Seal the foot of a cast connector box to a flat milled on a motor's housing, to IP67. Take the centre of the box's four M3 screws as datum; they stand in a 31.8 mm square. The foot is 49 mm wide and reaches 31 mm forward and 24 mm rearward, with walls 2.8 mm thick that swell inward round the screws. Round each screw a 5 mm metal boss bears on the housing and holds the faces 1.5 mm apart. The flat is 52.5 mm wide. Inside, a lead opening has a rim 22 mm wide and 17 mm long, centred 12.5 mm rearward, which must stay free. The housing can reach 116 °C. Quantity: 10,000 a year.

With the gap fixed by metal at 1.5 mm, the thickness alone decides the squeeze. A 2 mm sheet of fluororubber (FKM) is pressed by 0.5 mm, a quarter of its height, however hard the screws are tightened. It is flat, so a steel-rule die cuts it.

The outline is 50.5 × 57 mm, a little larger than the foot, so a small shift in assembly still leaves rubber under the wall's outer edge. Inside, the frame is flush with the wall, except behind the lead opening. The holes let it shift by 0.2 mm, so at least 2.6 mm of the wall's 2.8 mm stays on rubber, and 1.8 mm behind the opening. The frame is about 3.5 mm wide along the sides. It widens into pads round the four screws, where the box's wall swells too. Each pad has a 5.4 mm hole that clears the boss.

The rear pads end 12 mm from the centre line, and the strip between them begins 22 mm rearward, so both lie 1 mm from the rim of the lead opening. Pads as wide as the front ones would lie only 0.1 mm beside the rim, and a strip flush with the wall 0.2 mm behind it. That is too close: the gasket can shift by 0.2 mm, and under the rear wall the squeezed rubber can bulge inward by nearly 0.5 mm. Of the 1 mm, 0.3 mm is left even then. About 2 mm of the rear wall's width still presses on rubber there. Between each rear hole and the trimmed edge 1.2 mm of rubber remains; it has nothing to seal, as the holes lie inside the wall.

Nitrile ages quickly near 116 °C; in lasting service it is good for about 100 °C. It hardens and takes a set, and a box that is never opened can then leak, so renewing a nitrile gasket at each opening is not enough. Fluororubber is dearer, but stands about 200 °C.

The model, in CadQuery:

```python
"""Box gasket."""

import math
import cadquery as cq

GASKET_T = 2  # fluororubber (FKM) sheet: the housing reaches 116 C
BOX_W, BOX_FRONT = 49, 31
BOX_REAR = 24
BOX_WALL = 2.8
BOSS_D = 5  # the boss round each screw reaches through the gasket, sets its squeeze and earths the box
POWER_SCREW_PITCH = 31.8
RIM_W, RIM_L, RIM_Y = 22, 17, 12.5  # rim of the lead opening
RIM_GAP = 1  # for the gasket's shift and the bulge of the squeezed rubber


def square(pitch):
    return [(x * pitch / 2, y * pitch / 2) for x, y in ((1, 1), (-1, 1), (-1, -1), (1, -1))]


POWER_SCREWS = square(POWER_SCREW_PITCH)


def box_gasket():
    box_y = (BOX_REAR - BOX_FRONT) / 2
    pads = (
        cq.Workplane("XY")
        .pushPoints([(x + math.copysign(2, x), y + 1.5 * (y > 0)) for x, y in POWER_SCREWS])
        .rect(13.6, 12.6)
        .extrude(GASKET_T)
        .edges("|Z")
        .fillet(2.5)
    )
    return (
        cq.Workplane("XY")
        .moveTo(0, box_y)
        .rect(BOX_W + 1.5, BOX_FRONT + BOX_REAR + 2)
        .extrude(GASKET_T)
        .edges("|Z")
        .fillet(2)
        .moveTo(0, box_y)
        .rect(BOX_W - 2 * BOX_WALL, BOX_FRONT + BOX_REAR - 2 * BOX_WALL)
        .cutBlind(GASKET_T)
        .union(pads)
        .moveTo(0, RIM_Y)  # trims the rear pads and the strip between them
        .rect(RIM_W + 2 * RIM_GAP, RIM_L + 2 * RIM_GAP)
        .cutBlind(GASKET_T)
        .pushPoints(POWER_SCREWS)
        .circle(BOSS_D / 2 + 0.2)
        .cutBlind(GASKET_T)
    )


result = box_gasket()
```
